Four cords close the fingers of a child's prosthetic hand. This part carries them over the back of the palm socket and ties the hand's frame together there.

Datum: middle of the wrist axis, x to the little finger, y to the palm, z to the fingertips. The cords come from the forearm and must pass 26 mm above the axis (y = -26) near z = 47. There they turn about 42 degrees when the wrist is fully bent, down to knuckles at x = -9, 3, 15 and 25, z = 81 to 71. They are 0.8 mm braid and pull 76 N together.

It meets the frame at three places: a thumb arm, 10 mm wide, between x = -42 and -47 at z = 39, with an M3 screw; the index knuckle, with a 2.5 mm screw at x = -15.4, z = 77; and a recess in the opposite arm, open toward the socket, with its floor at x = 30, y = -5 to 3.2, z = 28.3 to 37, with an M3 screw that clamps against a flat boss on the socket at x = 27.4. The palm socket lies below, outside an oval of 65 x 44 mm centred at (-6, -2, 31.5), with its axis leaning 25 degrees toward the palm. Sleeves and fingers brush over it. 100 a year, each to one child.

The cords need height, and three scattered points need joining over a curved socket. One smooth band does both. Its double curvature and bent bores suit powder printing in PA12, with the four bores upright.

The band is cut from a hood up to 6.5 mm thick, and its underside follows the socket with 0.15 mm of play. The cords' bend pushes toward the palm, and partly toward the wrist: 76 N turned by 42 degrees gives 2 x 76 x sin 21 = 54 N. The socket below therefore backs the band up.

A low arch, 6.6 mm long, holds the bores 5.5 mm apart. Each is 1.8 mm wide and bent, with a 3 mm radius on the side where the cord slides, so the braid meets no sharp edge.

On the thumb arm the band continues flush in a half lap, so nothing catches a sleeve. At the index knuckle the screw's head is sunk in the band. On the far side a 2.6 mm thick foot drops into the arm's recess. The outer edges are rounded to 1 mm.

The part in build123d (millimetres):

```python
"""Bridge."""

import functools
import itertools
import math
from build123d import *

M3 = 3
SUNK_M3, SUNK_COVER, SUNK_RIM = (M3, 5.5), (2.5, 4.7), 0.4  # shank and head of the countersunk screws, and the head's rim; ISO 7046
POST_L = 3.5
POST_HOLE = 4.3
LONG_POST_L, POST_PLAY = 5, 0.5  # a screw clamps the pieces before its post bottoms, and ends short of the post's slot
CORD_D = 0.8
CORD_HOLE = 1.8
SLIDE_R = 3  # every edge that a pull cord slides over
SHELL_T = 2
CUFF_REAR, CUFF_FRONT = (3.1, 33.5, 31, -1), (114, 29.5, 22.5, -1)  # z, half width, half depth, centre y
WRIST_Y, WRIST_Z, WRIST_REST, WRIST_TRAVEL = 3, 119, 26, 30
TENSIONER_X = -1.8
TENSIONER_Z = 89.5
HOUSING_L = 14.5
HOUSING_WALL = 1.5
SLIDER_L = 17.5
SLIDER_PITCH = 6.5
SLIDER_UP = 4.7
SLIDER_OUT = (5, 8, 5)  # each pin's setting from the rear wall, which is the cord that it can still take up
CORD_PIN = {"index": 0, "middle": 1, "ring": 2, "little": 2}  # ring and little finger share a pin
SOCKET = [(-0.8, -4, 12.6, -5.5, 0.5, 9, 26.5, 23.5),
          (-3.1, -3.2, 21, -14, -4, 5, 29.9, 22.7),
          (-6, -2, 31.5, -25, -8, -2, 32.5, 22),
          (-11.5, 0.8, 43, -29, -15, -6, 30.4, 22.2),
          (-19, 4, 51.5, -34, -23, -8, 25.7, 21.5),
          (-27, 6.8, 57.7, -40, -32, -20, 19.8, 20.5)]
MOUTH_R = 75
FRAME_T = 10
ARM_OUT = 33.5
SPLICE_UP, SPLICE_BACK, SPLICE_AHEAD, SPLICE_PLAY = 2.7, 8, 3.7, 0.1
COVER_SCREWS = [(-15.4, 77), (7.6, 74), (23.5, 56)]
HOOD = [(22, -40, -10, 30, 21.5), (30, -43.8, -8, 31, 23.4), (38, -46.8, -6, 28.8, 24), (46, -47.4, -6, 23, 23.6), (54, -46, -8, 17, 21.7),
        (62, -44, -11, 11, 18.4), (70, -41, -15, 6, 13), (78, -36, -18, 2, 7.9), (86, -29, -20, -1, 4.9)]
HOOD_FULL, HOOD_T, BAND_EDGE, BAND_PLAY = 2.4, 6.5, 1, 0.15  # how full a section is (2: an ellipse); the band at its thickest, its edge, and its play on the socket
BRIDGE_REAR = [(-41.5, -5, 25), (-42.8, -5, 28), (-44, -5, 31), (-45, -6, 34.3), (-44.6, -9, 37.5), (-42, -13.2, 41.2), (-38, -17, 45.2), (-33, -19.2, 48.2), (-26, -21, 49.6),
               (-19, -22.4, 49.3), (-12, -23.3, 47.6), (0, -23.7, 42.2), (14, -21.2, 35.2), (23.5, -16, 31), (28.5, -10.3, 29.2), (30.5, -5, 28.5), (31, 0, 28.5)]
BRIDGE_FRONT = [(30.5, 3, 32.5), (29.3, 0, 36.5), (29, -5, 36.5), (26.3, -11, 38.2), (21, -16, 41), (14, -19.6, 44.4), (7, -21.6, 47.7), (0, -22.1, 51.1), (-6.5, -21.6, 54.3),
                (-12, -20.5, 57.3), (-15.3, -19.4, 59.8), (-16.4, -17.7, 63), (-15.4, -16, 65.8), (-13.6, -14.2, 68.3), (-12.3, -11.6, 71.8), (-12, -8.6, 76.5)]
BRIDGE_THUMB = [(-12.3, -7, 80), (-15.4, -6.2, 81.8), (-18.4, -6.9, 80.3), (-19.5, -8.3, 77.2), (-21.6, -10.4, 73.6), (-24.8, -12.6, 69.8), (-28.6, -14.5, 65.8), (-33.4, -15.2, 61),
                (-39.5, -13.4, 55), (-44, -9.6, 49.5), (-46.7, -5, 46.2), (-47.4, 0, 45.1), (-47.2, 3.6, 43.2), (-46.7, 5, 39.5), (-45.8, 5, 35), (-43.6, 5, 30), (-41.5, 5, 25), (-40.5, 0, 23)]
BRIDGE_SCREW_UP = 2  # the index foot's screw lies sunk in the band, with its head so far above the back of the index knuckle
FOOT_IN = 27.4
FOOT_OUT = 30
FOOT_DEPTH = 3
FOOT_Z = (28.5, 36.8)
GUIDE_X, GUIDE_Z, GUIDE_TURN, GUIDE_UP, GUIDE_PITCH, GUIDE_L = -0.2, 46.8, 26, 26.3, 5.5, 6.6
GUIDE_BEND = 1.8  # each cord turns inside the guide, so far ahead of its middle
GUIDE_ARCH = [(-21, 19), (-17.5, 21.4), (-15, 23.3), (-13, 25.8), (-10, 28.4), (0, 29.4), (10.8, 28.8), (14, 25), (15.7, 22), (17.5, 20.4), (20.5, 18)]  # along the bridge, up
SOCKET_SCREWS = {"arm": (-0.5, 24, 3.6, POST_L), "thumb": (-0.5, 39.3, 5.4, LONG_POST_L), "side": (-0.5, 32.5, 6.5, POST_L)}  # y, z, head above the socket, post
FINGERS = {"index": (-9.4, 81, 4.5, 18.5, 0), "middle": (3, 79.3, 13.5, 21.5, 0), "ring": (14.8, 76, 19, 18.5, 0), "little": (25.4, 71.2, 28, 15.5, 5)}
SKEW = {"index": -3.5, "middle": 0, "ring": 2, "little": 6.5}
JOINT_PLAY = 0.7
ROOT_SLOT = 4.9
KNUCKLE_R = FRAME_T / 2
CAM_ROOM = 7.2
LIP = (-2.4, -10.2)  # y, z of the round lip over which the cord slants into the block
HAND = Pos(0, WRIST_Y, WRIST_Z) * Rot(WRIST_REST, 0, 0)


def loop(points, steps=None):
    return Wire([Edge.make_spline(points, periodic=True, parameters=steps or list(range(len(points) + 1)))])


def oval(a, b, out=0, count=24):
    """Points round an ellipse, from the palm side, set out from it by out."""
    turns = [math.pi / 2 + 2 * math.pi * k / count for k in range(count)]
    return [Vector(a * math.cos(t), b * math.sin(t)) + Vector(b * math.cos(t), a * math.sin(t)).normalized() * out for t in turns]


def sleeve(*bands, ends=()):
    """A wall round the limb; each band of rings is one of its faces, and each ring of ends a flat one."""
    faces = [face for rings in bands for face in Shell.make_loft([loop(ring) for ring in rings]).faces()]
    return Solid(Shell([*faces, *(Face(loop(ring)) for ring in ends)])).fix()


def cuff_section(z):
    """Half width, half depth and centre of the cuff's outside."""
    share = (z - CUFF_REAR[0]) / (CUFF_FRONT[0] - CUFF_REAR[0])
    return [rear + (front - rear) * share for rear, front in zip(CUFF_REAR[1:], CUFF_FRONT[1:])]


def cuff_ring(z, out=0, up=0):
    a, b, y = cuff_section(z)
    return [p + Vector(0, y, z + up) for p in oval(a, b, out)]


@functools.cache
def cuff_skin(out=0):
    return Solid.make_loft([loop(cuff_ring(z, out)) for z in (CUFF_REAR[0], CUFF_FRONT[0])])


def socket_plane(k):
    return Plane(Pos(*SOCKET[k][:3]) * Rot(*SOCKET[k][3:6]))


def arched(point):
    """A point of the first section, moved onto the arch of the wrist edge."""
    plane = socket_plane(0)
    return point + plane.z_dir * (math.sqrt(MOUTH_R ** 2 - plane.to_local_coords(point).X ** 2) - MOUTH_R)


def socket_ring(k, out=0, up=0):
    """Section k, set out square to the wall."""
    plane, (a, b), points = socket_plane(k), SOCKET[k][6:], []
    for inner, outer in zip(oval(a, b), oval(a, b, 1)):
        point = plane.from_local_coords(inner)
        if out:
            way = plane.from_local_coords(outer) - point
            point += way * out / (abs(way.dot(wall_of(socket_skin()).normal_at(point))) if k else 1)
        points.append((point if k else arched(point)) + plane.z_dir * up)
    return points


def socket_rings(out=0):
    return [socket_ring(k, out) for k in range(len(SOCKET))]


@functools.cache
def socket_skin(out=0):
    rings = socket_rings(out)
    wrist = [p.project_to_plane(socket_plane(0).offset(-FRAME_T)) for p in rings[0]]
    return sleeve(rings, (wrist, rings[0]), ends=(wrist, rings[-1]))


def hood(inset=0):
    rings = []
    for z, thumb, crest, little, height in HOOD:
        unit = [p / (abs(p.X) ** HOOD_FULL + abs(p.Y) ** HOOD_FULL) ** (1 / HOOD_FULL) for p in oval(1, 1)]
        rings.append(loop([(crest + p.X * ((little - crest if p.X > 0 else crest - thumb) - inset), p.Y * max(height - inset, 1), z) for p in unit]))
    return Solid.make_loft(rings)


@functools.cache
def wall_of(skin):
    return skin.faces().sort_by(SortBy.AREA)[-1]


def seat(skin, inside, way):
    """The place where a line from inside leaves a skin: Z stands square on it, Y points toward the fingers."""
    point, normal = max(wall_of(skin).find_intersection_points(Axis(inside, way)), key=lambda hit: hit[0].dot(Vector(way)))
    return Plane(point, x_dir=Vector(0, 0, 1).cross(normal), z_dir=normal).location


def cord_bore(start, corner, end):
    """A bore with one round bend, on whose inner wall a cord runs from start past corner to end; it falls away from the cord at both mouths."""
    back, ahead = (start - corner).normalized(), (end - corner).normalized()
    inward = (back + ahead).normalized()
    middle = corner - inward * (CORD_HOLE - CORD_D) / 2
    with BuildLine(mode=Mode.PRIVATE) as path:
        FilletPolyline(middle + back * 7 + inward * 0.2, middle, middle + ahead * 5 + inward * 0.2, radius=SLIDE_R + CORD_HOLE / 2)
    line = path.wire()
    return Solid.sweep(Face(Wire.make_circle(CORD_HOLE / 2, Plane(line @ 0, z_dir=line % 0))), line)


def countersunk(depth, size=SUNK_M3):
    """The room for a countersunk screw whose head is flush at z = 0."""
    bore, head = size[0] / 2 + 0.2, size[1] / 2
    with BuildPart() as room:
        with BuildSketch(Plane.XZ):
            Polygon((0, -depth), (bore, -depth), (bore, bore - head - SUNK_RIM), (head + 0.1, 0.1 - SUNK_RIM), (head + 0.1, 4), (0, 4), align=None)
        revolve(axis=Axis.Z)
    return room.part


def finger_root(name):
    """At the knuckle, Z along the finger."""
    x, z, fan = FINGERS[name][:3]
    return Pos(x, 0, z) * Rot(0, fan, 0)


def knuckle(name):
    """At the knuckle, X along its pin."""
    return finger_root(name) * Rot(0, -SKEW[name], 0)


def polar(radius, angle, centre=(0, 0)):
    return centre[0] + radius * math.cos(math.radians(angle)), centre[1] + radius * math.sin(math.radians(angle))


def on_back(x, z, up=0):
    """On the back of the frame, Z pointing out of it."""
    return Pos(x, -FRAME_T / 2 - up, z) * Rot(90, 0, 0)


@functools.cache
def socket_screw(name):
    """The places of a socket screw's post and head."""
    y, z, head, _ = SOCKET_SCREWS[name]
    place = seat(socket_skin(), (-10, y, z), (1 if name == "side" else -1, 0, 0))
    normal = place.z_axis.direction
    place = Plane(place.position, x_dir=(0, 1, 0), z_dir=(1, 0, 0) if name == "side" else (normal.X, 0, normal.Z)).location  # square to the frame's arm
    return place * Pos(0, 0, -SHELL_T), place * Pos(0, 0, head)


TENSIONER = seat(cuff_skin(), (TENSIONER_X, 0, TENSIONER_Z), (0, -1, 0))
CHANNELS = [Pos(k * SLIDER_PITCH, HOUSING_WALL - HOUSING_L / 2, SLIDER_UP) * Rot(-90, 0, 0) for k in (-1, 0, 1)]
SLIDERS = [TENSIONER * place * Pos(0, 0, out) for place, out in zip(CHANNELS, SLIDER_OUT)]
PIN_KNOT = Pos(-1.2, -1.7, SLIDER_L + 1)
GUIDE = Pos(GUIDE_X, 0, GUIDE_Z) * Rot(0, GUIDE_TURN, 0)


def over_guide(k, name, wrist=0):
    """A cord's knot, its corner in the guide and its way into the block, as the hand sees them."""
    knot = (HAND * Rot(-wrist, 0, 0)).inverse() * SLIDERS[CORD_PIN[name]] * PIN_KNOT
    corner = Pos(0, 0, GUIDE_BEND - GUIDE_L / 2) * GUIDE * Pos((k - 1.5) * GUIDE_PITCH, -GUIDE_UP, GUIDE_L / 2)
    entry = knuckle(name) * Pos(0, *polar(SLIDE_R + CORD_D / 2, 135, LIP))
    return knot.position, corner.position, entry.position


def prism(points, y0, y1):
    """An outline x, z drawn through from y0 to y1."""
    return Solid.extrude(Face(Wire.make_polygon([(x, y0, z) for x, z in points])), (0, y1 - y0, 0))


def bridge_band():
    """The hood's wall within the bridge's outline. Its edges stand square to the hood, but flat where it continues an arm of the frame."""
    skin, outline = hood(), [Vector(p) for p in BRIDGE_REAR + BRIDGE_FRONT + BRIDGE_THUMB]
    normals = [Vector(n.X, n.Y * (abs(p.Y) > FRAME_T / 2 + SPLICE_PLAY), n.Z) for p in outline for n in [wall_of(skin).normal_at(p)]]
    steps = [0, *itertools.accumulate((q - p).length for p, q in zip(outline, outline[1:] + outline[:1]))]
    edge = Shell.make_loft([loop([p + n * up for p, n in zip(outline, normals)], steps) for up in (2, -HOOD_T - 1.5)]).face()
    return min((skin - hood(HOOD_T)).split(edge, keep=Keep.ALL), key=lambda solid: solid.bounding_box().size.Y)


def bridge_foot(play=0):
    """The bridge's foot on the little-finger side, which is let into the frame's arm."""
    rear, front, inner = FOOT_Z[0] - play, FOOT_Z[1] + play, FOOT_IN - 10 * play
    return prism([(inner, rear), (FOOT_OUT, rear), (FOOT_OUT, front), (inner, front)], -FRAME_T / 2, FOOT_DEPTH + play)


def knuckle_slot():
    """The room in which a finger's root turns at its knuckle."""
    with BuildPart() as room:
        with BuildSketch(Plane.YZ):
            Circle(CAM_ROOM)
            Rectangle(2 * FRAME_T, FRAME_T, align=(Align.CENTER, Align.MIN))
            Rectangle(FRAME_T, 2 * (KNUCKLE_R + JOINT_PLAY), align=(Align.MIN, Align.CENTER))
        extrude(amount=ROOT_SLOT / 2, both=True)
    return room.part


def socket_screw_room(name):
    post, head = socket_screw(name)
    return head * countersunk(8) + post * Solid.make_cylinder(POST_HOLE / 2, SOCKET_SCREWS[name][3] + POST_PLAY)


def splice(play=0):
    """The frame's side of the half lap between the thumb arm and the bridge."""
    post, seam, end, face = socket_screw("thumb")[0], SPLICE_BACK - play, -SPLICE_AHEAD - play, SHELL_T + SPLICE_UP
    corners = [(post * Pos(0, back, out)).position for back, out in ((seam, 12), (seam, face), (end, face), (end, -6), (50, -6), (50, 12))]
    return prism([(p.X, p.Z) for p in corners], -FRAME_T / 2 - SPLICE_PLAY, FRAME_T)


with BuildPart() as bridge:
    add(bridge_band())
    with Locations(socket_screw("thumb")[0] * Pos(0, SPLICE_BACK - SPLICE_PLAY, 0)):  # the seam with the thumb arm
        Box(2 * FRAME_T, 2 * FRAME_T, 2 * FRAME_T, align=(Align.CENTER, Align.MIN, Align.CENTER), mode=Mode.SUBTRACT)
    back = bridge.faces().sort_by_distance((GUIDE_X, -GUIDE_UP, GUIDE_Z))[0]
    fillet(back.edges().sort_by(SortBy.LENGTH)[-1], BAND_EDGE)
    with BuildPart() as guide:
        with BuildSketch(Plane(GUIDE).offset(-GUIDE_L / 2)):
            with BuildLine():
                arch = Spline([(x, -up) for x, up in GUIDE_ARCH])
                Line(arch @ 0, arch @ 1)
            make_face()
        extrude(amount=GUIDE_L, dir=Plane(GUIDE).z_dir)
        fillet(guide.edges().filter_by(GeomType.BSPLINE), BAND_EDGE)
    add(socket_skin(BAND_PLAY), mode=Mode.SUBTRACT)
    with Locations(on_back(-ARM_OUT, 0)):  # of the band, only the thumb end reaches below the frame's back
        Box(100, 100, 2 * FRAME_T, align=(Align.MIN, Align.MIN, Align.MAX), mode=Mode.SUBTRACT)
    add(splice(SPLICE_PLAY), mode=Mode.SUBTRACT)
    add(bridge_foot())
    add([cord_bore(*over_guide(k, name, WRIST_TRAVEL)) for k, name in enumerate(FINGERS)], mode=Mode.SUBTRACT)
    add(knuckle("index") * knuckle_slot(), mode=Mode.SUBTRACT)
    add(on_back(*COVER_SCREWS[0], BRIDGE_SCREW_UP) * countersunk(8, SUNK_COVER), mode=Mode.SUBTRACT)
    add([socket_screw_room(name) for name in ("thumb", "side")], mode=Mode.SUBTRACT)

result = bridge.part
```
